The outer half of a drone's tail panel has two plywood skins, each 0.4 mm thick, with a bay nearly 200 mm long between its ribs. The skins need holding apart there so that they don't dent or buckle. Every gram this far behind the wing has to be balanced in the nose.

Take the spar's axis as the datum, with distances measured aft.
- The spar is a 6 mm tube.
- The ribs' facing sides are 199 mm apart.
- The hinge line of the control surface lies 44 mm aft at the inner rib and 24 mm aft at the outer one. The surface's nose turns on a 4.3 mm radius about it.
- The skins' inner faces are flat and parallel here, 8.2 mm apart.
- Air load on the whole panel: 10 N, spread.
- The core is glued to skins and spar. 100 a year.

The load is small and spread, so the core needs stiffness through its thickness and little else. Rigid foam, 8 mm thick, fills the gap with 0.1 mm of glue on each face.

A solid block would waste weight. I cut four openings and leave a ladder: a rail along the spar, a rail ahead of the hinge and five rungs, all 3.5 mm wide. That removes about two thirds of the foam. The rungs support the skins about every 49 mm.

The rear rail follows the slanting hinge line and stays 1.5 mm clear of the turning nose. The core therefore tapers from 35 mm wide at the inner rib to 15 mm at the outer one.

Both faces are flat, so the whole shape is a plain outline, cut from sheet on the router with a 2 mm cutter, which only rounds the openings' corners. It must not go on the laser: PVC foam gives off hydrogen chloride there, and polystyrene foam catches fire. It has no top or bottom, and the same piece turned over fits the other panel.

CAD program (build123d, mm):

```python
"""Outer tail core. X runs aft, with the spar's axis at X = 27; Y runs outboard, with the inner rib's facing side at Y = 214.5; Z = 0 is midway between the skins."""

import math
from build123d import *

BOND = 0.1  # glue line
PLY = 1.5
SKIN = 0.4
INSET = SKIN + BOND
TAIL_ROOT = 11
TAIL_TIP = 415
TAIL_HINGE = 92.5
TAIL_SWEEP = 5.7
TAIL_HALF = 4.5
TAIL_SPAR_X = 27
TAIL_SPAR_D = 6
CORE_RIM, CORE_BAYS = 3.5, 4  # a foam ladder between spar and hinge
TAIL_RIBS = {"root": (TAIL_ROOT, 3), "middle": (213, PLY), "tip": (TAIL_TIP - PLY, PLY)}  # from, thickness
RUDDER_NOSE = 4.3


def tan(degrees):
    return math.tan(math.radians(degrees))


def hinge_at(s):
    return TAIL_HINGE - s * tan(TAIL_SWEEP)


inner = "middle"
outer = "tip"

start, end, front = sum(TAIL_RIBS[inner]) + BOND, TAIL_RIBS[outer][0] - BOND, TAIL_SPAR_X + TAIL_SPAR_D / 2 + BOND
pitch = (end - start - CORE_RIM) / CORE_BAYS

def bay(a, b, rim):
    return (front + rim, a + rim), *((hinge_at(s) - RUDDER_NOSE - 1.5 - rim, s) for s in (a + rim, b - rim)), (front + rim, b - rim)

with BuildPart() as core:
    with BuildSketch():
        Polygon(*bay(start, end, 0), align=None)
        for k in range(CORE_BAYS):
            Polygon(*bay(start + k * pitch, start + (k + 1) * pitch + CORE_RIM, CORE_RIM), align=None, mode=Mode.SUBTRACT)
    extrude(amount=TAIL_HALF - INSET, both=True)

result = core.part
```
